The granule hopper of a spreading drone has a hinged lid, and damp must not reach the fertiliser. Design the seal between them.

The filling opening is 278 mm wide and 292 mm long, with 16 mm corners, in a flat rim about 20 mm wide. When the lid is shut, a flat band on its underside lies 5.5 mm above the rim. From the line of the opening's edge the band runs outward for 13 mm. The hinge is 40 mm ahead of the opening's front edge, and a latch holds the lid's rear edge 369 mm behind the hinge.

The pilot shuts the lid with one gloved hand, so the seal should need no more than 50 N at that edge. It must stay with the lid when the lid opens. The moulded lid and hopper vary by some tenths of a millimetre. 2,000 a year.

The force at the lid's edge decides this part. A solid rubber strip would need far more than 50 N to follow two moulded surfaces, so I use a soft closed-cell EPDM sponge, which also keeps water out of its own cells.

The ring is 10 mm wide and starts 0.5 mm outside the opening's edge, so it stays on the lid's band and clear of the granules. It is 7.5 mm thick and is squeezed to 5.5, by 27 %. Some tenths of a millimetre of unevenness then still leave it pressed all round.

At a quarter's squeeze this sponge pushes back with 7 kPa. On about 11,500 mm² that is 80 N, centred 186 mm from the hinge. At the latch, 369 mm away, it takes 40 to 45 N. The sponge's grade, ASTM D1056 2A0, allows up to about 14 kPa, which would take 80 N. So the order must also cap it at 7 kPa at a quarter's squeeze, which keeps the force to 45 N. A lid that lies 0.2 mm closer to the rim all round adds about 4 N, and is still within 50 N.

It is cut from sheet with a steel-rule die in one closed ring, so there is no joint to leak, and is glued to the lid.

The model, in CadQuery:

```python
"""Lid seal."""

import cadquery as cq

LID_SEAL = 7.5
COLLAR = (166, -61, 285)

FILL_OPENING = (COLLAR[0] - 27, COLLAR[1] + 27, COLLAR[2] - 27)
SEAL_OUTLINES = [(FILL_OPENING[0] + w, FILL_OPENING[1] - w, FILL_OPENING[2] + w, 16 + w) for w in (10.5, 0.5)]


def make_lid_seal():
    """Soft closed-cell EPDM sponge, ASTM D1056 grade 2A0, ordered with a cap of 7 kPa at a quarter's squeeze: 45 N on the lid's edge shut it.

    The origin is midway across the opening and 74 mm behind the hinge, with +y to the rear. z = 0 is the face toward the rim; the upper face is glued to the lid.
    """
    outer, inner = [
        cq.Workplane("XY")
        .center(0, (front + back) / 2)
        .rect(2 * half, back - front)
        .extrude(LID_SEAL)
        .edges("|Z")
        .fillet(r)
        for half, front, back, r in SEAL_OUTLINES
    ]
    return outer.cut(inner)


result = make_lid_seal()
```
